The head of an indoor companion robot turns and nods by two hobby servos of 2 N m, each through one gear pair that should run quietly and without grease. The same small gear must serve both: one aluminium wheel has 40 teeth at 45 mm centres, the other 50 teeth at 52.5 mm, both of module 1.5, 20 degrees and 8 mm face width. It mounts on the servo's aluminium disc horn, 20 mm across and 3 mm thick, with four M3 threads on a 14 mm circle and a central screw head 5.5 mm across and 3 mm high; the wheels' teeth start 5 mm behind the horn's outer face and end 3 mm in front of it. That makes 100 gears a year.

Both centre distances lead to 20 teeth: 2 x 45 / 1.5 - 40, and 2 x 52.5 / 1.5 - 50. Acetal runs dry and quietly against aluminium. The blank is turned and bored, then hobbed.

At the servo's full 2 N m the tooth force is 2 / 0.015 = 133 N, or about 35 MPa at the tooth's root over the 8 mm width. Acetal takes that as a peak, but not as a steady load. Each tooth is thinned by 0.12 mm for backlash.

The gear sits over the horn, since its teeth must start behind the horn's face. A 20.1 mm recess, 5 mm deep, centres it, and still leaves 3 mm of wall under the teeth. Four M3 screws through the 3 mm web carry the torque. A 6.6 mm hole in the middle clears the horn's own screw and lets it be tightened.

The model, in build123d:

```python
"""Pinion. z runs outward along the servo's shaft from the seat of the servo's ears; the horn's outer face is at z = 17.1."""

import math
from functools import cache
from build123d import *

CLEAR = {3: 3.4, 4: 4.5, 5: 5.5, 6: 6.6, 8: 9, 10: 11}  # clearance holes
EDGE = 0.5
MODULE = 1.5
PINION_TEETH = 20
GEAR_W = 8
BACKLASH = 0.12
PINION_AT = 12.1
HORN_D = 20
HORN_TOP = 17.1
HORN_PCD = 14
UP = (0, 0, 1)
UNDER = (Align.CENTER, Align.CENTER, Align.MAX)
SIDES = (-1, 1)


def sin(angle):
    return math.sin(math.radians(angle))


def cos(angle):
    return math.cos(math.radians(angle))


def bolt_circle(d):
    return [(d / 2 * cos(a), d / 2 * sin(a)) for a in (45, 135, 225, 315)]


def outline(points, radius=0):
    """A flat shape through points, its corners rounded."""
    with BuildSketch() as flat:
        with BuildLine():
            Polyline(*points, close=True)
        make_face()
        if radius:
            fillet(flat.vertices(), radius)
    return flat.sketch


def drill(places, d, depth):
    """Holes from each place down its z, in the part being built."""
    with Locations(*places):
        Cylinder(d / 2, depth, align=UNDER, mode=Mode.SUBTRACT)


def pierce(points, d, top, t):
    drill([(x, y, top) for x, y in points], d, t)


def turned(points):
    """The solid of a profile of (diameter, z) about z."""
    with BuildPart() as body:
        revolve(Plane.XZ * outline([(d / 2, z) for d, z in points]), Axis.Z)
    return body.part


def broken(start, steps, inside=False):
    """A turned contour from z = start through steps of (diameter, end), with a chamfer on each edge that stands out."""
    way, points = -1 if inside else 1, []
    for k, (d, end) in enumerate(steps):
        rises = k == 0 or (d - steps[k - 1][0]) * way > 0
        falls = k == len(steps) - 1 or (d - steps[k + 1][0]) * way > 0
        points += [(d - way * 2 * EDGE, start), (d, start + EDGE)] if rises else [(d, start)]
        points += [(d, end - EDGE), (d - way * 2 * EDGE, end)] if falls else [(d, end)]
        start = end
    return points


def lathe_body(outside, inside=None):
    return turned([*outside, *(reversed(inside) if inside else [(0, outside[-1][1]), (0, outside[0][1])])])


def teeth(count):
    """The outline of an involute spur gear of 20 degrees, a tooth on +x."""
    pitch = MODULE * count / 2
    base, root, tip = pitch * cos(20), pitch - 1.25 * MODULE, pitch + MODULE
    roll = lambda r: math.degrees(math.sqrt(r * r / base**2 - 1) - math.acos(base / r))
    half = lambda r: 90 / count - math.degrees(BACKLASH / 2 / pitch) + roll(pitch) - roll(max(r, base))
    at = lambda r, a: (r * cos(a), r * sin(a))
    radii = [max(base, root) + (tip - max(base, root)) * k / 5 for k in range(6)]
    with BuildSketch() as gear:
        with BuildLine():
            for middle in [360 * k / count for k in range(count)]:
                for s in SIDES:
                    Spline(*[at(r, middle + s * half(r)) for r in radii])
                    if root < base:
                        Line(at(root, middle + s * half(root)), at(base, middle + s * half(base)))
                CenterArc((0, 0), tip, middle - half(tip), 2 * half(tip))
                CenterArc((0, 0), root, middle + half(root), 360 / count - 2 * half(root))
        make_face()
    return gear.sketch


PINION_OUT = broken(PINION_AT, [(MODULE * (PINION_TEETH + 2), PINION_AT + GEAR_W)])
PINION_BORE = HORN_D + 0.1  # centres it on the servo's disc horn
PINION_IN = [(PINION_BORE + 2 * EDGE, PINION_AT), (PINION_BORE, PINION_AT + EDGE), (PINION_BORE, HORN_TOP)]


def cut_teeth(count, low):
    """Hobs the rim that starts at low in the part being built."""
    with BuildSketch(Plane.XY.offset(low)) as gaps:
        Circle(MODULE * count)
        add(teeth(count), mode=Mode.SUBTRACT)
    extrude(gaps.sketch, GEAR_W, dir=UP, mode=Mode.SUBTRACT)


@cache
def make_pinion():
    with BuildPart() as pinion:
        add(lathe_body(PINION_OUT, [*PINION_IN, (CLEAR[6], HORN_TOP), (CLEAR[6], PINION_AT + GEAR_W)]))
        cut_teeth(PINION_TEETH, PINION_AT)
        pierce(bolt_circle(HORN_PCD), CLEAR[3], PINION_AT + GEAR_W, GEAR_W)
    return pinion.part


result = make_pinion()
```
